- The visible eating surface of a dining table in dark polished wood.
- Lies on a plywood panel, 2,030 x 810 mm, framed by solid mahogany strips. The glue lines between them must not show or be felt.
- The finished top measures 2,120 x 900 mm with 40 mm corner radii. Its edge moulding begins 14 mm in from that outline all round, and the surface must run cleanly into it.
- Sees plates, warm dishes, damp cloths and seasonal changes in humidity.
- The panel's underside will be covered to balance whatever is laid here.
- Quantity: 60 a year.

One sheet has to cover both the plywood and the joints round it, so I take it right out to the moulding. Coming in 14 mm from the outline gives 2,092 x 872 mm, and the corner radius drops from 40 to 26 mm. The sheet then passes 31 mm beyond every glue line of the panel.

It is mahogany, to match the solid edge, with the grain running lengthwise. No single leaf is 872 mm wide, so the sheet is cut from spliced leaves. At 0.5 mm it is thin enough for the plywood to hold it as the humidity changes; a thick solid layer would pull on its glue.

After pressing, its edge is sanded into the moulding, then the whole top is stained and varnished together.

The part in CadQuery (millimetres):

```python
"""Face veneer. It covers the core and the lippings' glue lines, out to the cove."""

import cadquery as cq

TOP_L = 2120
TOP_W = 900
CORNER_R, COVE_R, NOSE_R = 40, 8, 6
VENEER_T = 0.5
EDGE_W = NOSE_R + COVE_R
FACE_L, FACE_W, FACE_R = TOP_L - 2 * EDGE_W, TOP_W - 2 * EDGE_W, CORNER_R - EDGE_W

veneer = (
    cq.Workplane("XY")
    .rect(FACE_L, FACE_W)
    .extrude(VENEER_T)
    .edges("|Z")
    .fillet(FACE_R)
)

result = veneer
```
